One part must carry the pan motor and countershaft of a floor robot beside its fixed hub. Datum: pan axis; x along the hub's face, y outward, z up from the hub's underside.

1. Hub face at y = 39.5. M4 threads at x = 14, z = 6.5 and 18.5. 3 mm dowels at x = -16 and 2, z = 12.5, 5 mm proud.
2. Motor at (-29, 74), shaft up and 22 mm long: 50 mm across, 0.6 kg, pilot 14 x 2, four M3 on a 38 mm circle. Its pulley starts at z = 25.2.
3. 6 mm countershaft at (36.5, 64.7) in two 6 x 15 x 5 bearings. Belt pulls: 112 N towards the pan axis at z = 45, 28 N towards the motor at z = 36.5.
4. Endless belts: allow for 2 mm of belt length each way on the pan belt, 1 mm on the motor's.
5. Legs 38 mm wide leave the pan axis 60° either side of +y.
6. A sensor lead needs holding underneath.
7. Five a year, indoors.

Two belts need two separate adjustments, and that shapes the block. It is milled from aluminium 6061, 25 mm high.

For the pan belt the whole block slides 2.5 mm each way, which is worth about 2.3 mm of belt. A slot in its face runs on the hub's dowels, and the two M4 screws pass through 9.5 mm holes. Their 7 mm heads would drop into these, so a separate plate, 13 x 24 x 4 mm with two 4.5 mm holes, goes under both heads on the block's back. The flanks follow the legs and still clear them at the end of the slide. For the motor belt, slots let the motor move 0.75 mm each way along the line to the countershaft.

The motor sits 19 mm up in a 52 mm well, under a 6 mm web that takes its screws.

Both countershaft bearings share one seat, 23 mm deep, so they are in line. A 13 mm spacer between their outer rings keeps their centres 18 mm apart, and the pan belt loads the upper one with 112 x 40.5 / 18 = 252 N. An M3 thread beside the seat takes a screw and washer to keep them in. An M4 thread underneath takes a clip for the lead.

CAD program (FreeCAD, mm):

```python
"""Motor mount."""

import math

import FreeCAD as App
import Part
from FreeCAD import Vector

M3 = 3
M3_CLEAR = 3.4
M3_CORE = 2.5
M4 = 4
M4_CORE = 3.3
SHORT_TAP = (6.5, 7.5)
M4_TAP = (9.5, 11)
DOWEL_D = 3
LEAD_IN = 0.4
SLIP = 0.02
DOWEL_SLOT = DOWEL_D + 2 * SLIP
DOWEL_SLOT_DEPTH = 5.5
SMALL_BEARING = (6, 15, 5, 8.9)  # ISO 15 size 696
SHOULDER = 1.25  # behind an outer ring
HUB_H = 25
HUB_LEG_FACE = 46  # from the pan axis
LEG_W = 38
HUB_FREE_FACE = HUB_LEG_FACE / 2 + LEG_W / 2 * math.sin(math.radians(60))
PITCH = 3
SMALL_TEETH = 14
CLUSTER_TEETH = 72
PINION_TEETH = 18
PAN_TEETH = 56
PAN_MOTOR_BELT = 273
PAN_BELT = 264
MOTOR_PILOT_D = 14
MOTOR_PCD = 38
PAN_MOTOR_AT = (-29, 74)
MOUNT_WALL_R, MOUNT_BACK, MOUNT_END, MOUNT_FOOT = 28.5, 78, 55, 55
MOTOR_WELL_D, MOUNT_WEB, MOTOR_SLIDE = 52, 6, 1.5
MOUNT_SCREW_X = 14
MOUNT_SCREW_PITCH = 12
MOUNT_DOWELS = (-16, 2)
MOUNT_SLIDE, MOUNT_HOLE = 2.5, 9.5  # the mount slides this far each way on the hub's dowels, to tension the pan belt
COUNTER_SEAT_DEPTH, KEEPER_OFFSET = 23, 10.75
TETHER_CLIP_AT = (23, 50)


def polar(r, angle, centre=(0, 0)):
    return centre[0] + r * math.cos(math.radians(angle)), centre[1] + r * math.sin(math.radians(angle))


def bearing_of(a, b):
    return math.degrees(math.atan2(b[1] - a[1], b[0] - a[0]))


def pitch_r(teeth):
    return teeth * PITCH / (2 * math.pi)


def solve(error, low, high):
    for _ in range(40):
        middle = (low + high) / 2
        low, high = (middle, high) if (error(middle) > 0) == (error(low) > 0) else (low, middle)
    return middle


def belt_length(c, p, q):
    """The length of the pitch line round two wheels of radius p and q, c apart."""
    lean = math.asin((q - p) / c)
    return 2 * c * math.cos(lean) + math.pi * (p + q) + 2 * lean * (q - p)


def centres(length, small, large):
    return solve(lambda c: belt_length(c, pitch_r(small), pitch_r(large)) - length, pitch_r(large), length)


_motor, _near, _far = math.hypot(*PAN_MOTOR_AT), centres(PAN_BELT, PINION_TEETH, PAN_TEETH), centres(PAN_MOTOR_BELT, SMALL_TEETH, CLUSTER_TEETH)
PAN_COUNTER_AT = polar(_near, bearing_of((0, 0), PAN_MOTOR_AT) - math.degrees(math.acos((_motor**2 + _near**2 - _far**2) / (2 * _motor * _near))))
KEEPER_AT = polar(KEEPER_OFFSET, 0, PAN_COUNTER_AT)
MOTOR_SLIDE_ANGLE = bearing_of(PAN_MOTOR_AT, PAN_COUNTER_AT)
PAN_MOTOR_SCREWS = [polar(MOTOR_PCD / 2, MOTOR_SLIDE_ANGLE + a, PAN_MOTOR_AT) for a in (0, 90, 180, 270)]  # all clear of the belt


def outline(corners):
    """A polygon of (x, y, corner radius)."""
    points = [Vector(x, y, 0) for x, y, _ in corners]
    arcs = []  # start, middle and end of each corner
    for i, (_, _, radius) in enumerate(corners):
        corner = points[i]
        if not radius:
            arcs.append((corner, corner, corner))
            continue
        back = (points[i - 1] - corner).normalize()
        ahead = (points[(i + 1) % len(points)] - corner).normalize()
        half = back.getAngle(ahead) / 2
        inward = (back + ahead).normalize()
        reach = radius / math.tan(half)
        middle = corner + inward * (radius / math.sin(half) - radius)
        arcs.append((corner + back * reach, middle, corner + ahead * reach))
    edges = []
    for i, (start, middle, end) in enumerate(arcs):
        if corners[i][2]:
            edges.append(Part.Arc(start, middle, end).toShape())
        edges.append(Part.LineSegment(end, arcs[(i + 1) % len(arcs)][0]).toShape())
    return Part.Face(Part.Wire(edges))


def blind_hole(d, core, depths):
    """A tapped or reamed hole down from z = 0, with the rest of its drilled hole and the drill's point."""
    full, deep = depths
    point = Part.makeCone(0, core / 2, 0.3 * core, Vector(0, 0, -deep - 0.3 * core))
    drilled = Part.makeCylinder(core / 2, deep - full, Vector(0, 0, -deep))
    thread = Part.makeCylinder(d / 2, full, Vector(0, 0, -full))
    return thread.fuse(drilled).fuse(point).removeSplitter()


def tapped_m3(depths=SHORT_TAP):
    return blind_hole(M3, M3_CORE, depths)


def tapped_m4(depths=M4_TAP):
    return blind_hole(M4, M4_CORE, depths)


def bearing_seat(bearing, depth, through):
    """A seat down from z = 0, with its lead-in and the hole through its shoulder."""
    r = bearing[1] / 2
    hole = Part.makeCylinder(r - SHOULDER, through - depth, Vector(0, 0, -through))
    seat = Part.makeCylinder(r, depth - LEAD_IN, Vector(0, 0, -depth))
    lead_in = Part.makeCone(r, r + LEAD_IN, LEAD_IN, Vector(0, 0, -LEAD_IN))
    return seat.fuse(hole).fuse(lead_in).removeSplitter()


def slot_between(a, b, width):
    a, b = Vector(*a, 0), Vector(*b, 0)
    along = (b - a).normalize() * (width / 2)
    side = Vector(-along.y, along.x, 0)
    return Part.Face(Part.Wire([
        Part.LineSegment(a - side, b - side).toShape(),
        Part.Arc(b - side, b + along, b + side).toShape(),
        Part.LineSegment(b + side, a + side).toShape(),
        Part.Arc(a + side, a - along, a - side).toShape(),
    ]))


MOUNT_SCREWS = [(MOUNT_SCREW_X, (HUB_H + k * MOUNT_SCREW_PITCH) / 2) for k in (-1, 1)]  # x, height


def mount_outline():
    x, y = PAN_MOTOR_AT
    left, right, top, face = x - MOUNT_WALL_R, x + MOUNT_WALL_R, y + MOUNT_WALL_R, MOUNT_FOOT / 2
    rise = math.tan(math.radians(30))  # both flanks follow the legs
    return outline(((-face, HUB_FREE_FACE, 0), (face, HUB_FREE_FACE, 0), (MOUNT_END, HUB_FREE_FACE + (MOUNT_END - face) * rise, 4), (MOUNT_END, MOUNT_BACK, 8),
                    (right, MOUNT_BACK, 5.5), (right, top, 18), (left + 12, top, 14), (left, top - 16, 1), (left, HUB_FREE_FACE - (left + face) * rise, 1)))


def mount_slot():
    """The guide for the hub's dowels, on the mount's face."""
    slot = slot_between((MOUNT_DOWELS[0] - MOUNT_SLIDE, HUB_H / 2), (MOUNT_DOWELS[1] + MOUNT_SLIDE, HUB_H / 2), DOWEL_SLOT)
    slot.Placement = App.Placement(Vector(0, HUB_FREE_FACE, 0), App.Rotation(Vector(1, 0, 0), 90))
    return slot


def motor_slots():
    """The motor slides in these to tension its belt."""
    places = [(PAN_MOTOR_AT, MOTOR_PILOT_D + 0.1)] + [(at, M3_CLEAR) for at in PAN_MOTOR_SCREWS]
    return [slot_between(polar(-MOTOR_SLIDE / 2, MOTOR_SLIDE_ANGLE, at), polar(MOTOR_SLIDE / 2, MOTOR_SLIDE_ANGLE, at), width) for at, width in places]


mount = mount_outline().extrude(Vector(0, 0, HUB_H))
mount = mount.cut(Part.makeCylinder(MOTOR_WELL_D / 2, HUB_H - MOUNT_WEB, Vector(*PAN_MOTOR_AT, 0)))
for slot in motor_slots():
    mount = mount.cut(slot.extrude(Vector(0, 0, HUB_H)))
mount = mount.cut(bearing_seat(SMALL_BEARING, COUNTER_SEAT_DEPTH, HUB_H).translated(Vector(*PAN_COUNTER_AT, HUB_H)))
mount = mount.cut(tapped_m3().translated(Vector(*KEEPER_AT, HUB_H)))
mount = mount.cut(tapped_m4().rotated(Vector(0, 0, 0), Vector(1, 0, 0), 180).translated(Vector(*TETHER_CLIP_AT, 0)))
for x, z in MOUNT_SCREWS:
    mount = mount.cut(Part.makeCylinder(MOUNT_HOLE / 2, MOUNT_BACK - HUB_FREE_FACE + 1, Vector(x, MOUNT_BACK, z), Vector(0, -1, 0)))
mount = mount.cut(mount_slot().extrude(Vector(0, DOWEL_SLOT_DEPTH, 0)))

result = mount.removeSplitter()
Part.show(result)
```
